Four anchor posts hold a towing frame in a truck's bed. On each one a nut clamps the post in its socket and is also the seat that the frame's beam rests on.

What the nut must do:
- Run on a 1-1/8-12 UNF thread.
- Hold the beam's underside 19.05 mm above the washer, so that a cross pin higher up lines up.
- Bear below on a 44 mm washer with a 30 mm countersink, and above on a flat 44.5 mm wide with a 26.2 mm hole.
- Carry 42 kN down in an emergency stop, from beam to washer.
- Turn by hand while the frame is being fitted, and by spanner under load. Nothing else is within 55 mm of the post's axis.
- Survive rain and road salt.

Yearly need: 8,000.

The nut is first a spacer in compression and only then a fastener. The beam's weight goes straight from its upper face to its lower one, and the thread only clamps the socket.

Hexagon bar, 44.45 mm across flats, suits both fingers and a 1-3/4 in open spanner, and needs no milling. A slice of C45 is sawn off, faced to 19.05 mm, bored, threaded and zinc plated.

The corners would reach beyond the beam's 44.5 mm flat, so both ends are chamfered at 30 degrees down to a round face of 43.5 mm. That face stays on the flat and on the washer at any angle of the nut. The smaller contact is the one on the washer, outside its countersink: 42 kN / 779 mm² = 54 MPa, which is low for all three parts.

The weakness follows from the job: with a hitch on the frame the nut is pinched between two faces and is hard to turn by hand.

CAD program (OpenSCAD, mm):

```openscad
// Post nut.

$fn = 96;

INCH = 25.4;
NUT_AF = 1.75 * INCH;
NUT_H = 0.75 * INCH;
NUT_FACE_D = 43.5;
NUT_CHAMFER = 30;
THREAD_D = 1.125 * INCH;
eps = 0.01;

// chamfers on the corners
module chamfers() {
    r = NUT_FACE_D / 2;
    reach = 5;
    drop = reach * tan(NUT_CHAMFER);
    rotate_extrude()
        polygon([
            [0, 0], [r, 0], [r + reach, drop],
            [r + reach, NUT_H - drop], [r, NUT_H], [0, NUT_H]
        ]);
}

difference() {
    intersection() {
        cylinder(h = NUT_H, d = NUT_AF / cos(30), $fn = 6);
        chamfers();
    }
    translate([0, 0, -eps])
        cylinder(h = NUT_H + 2 * eps, d = THREAD_D);
}
```
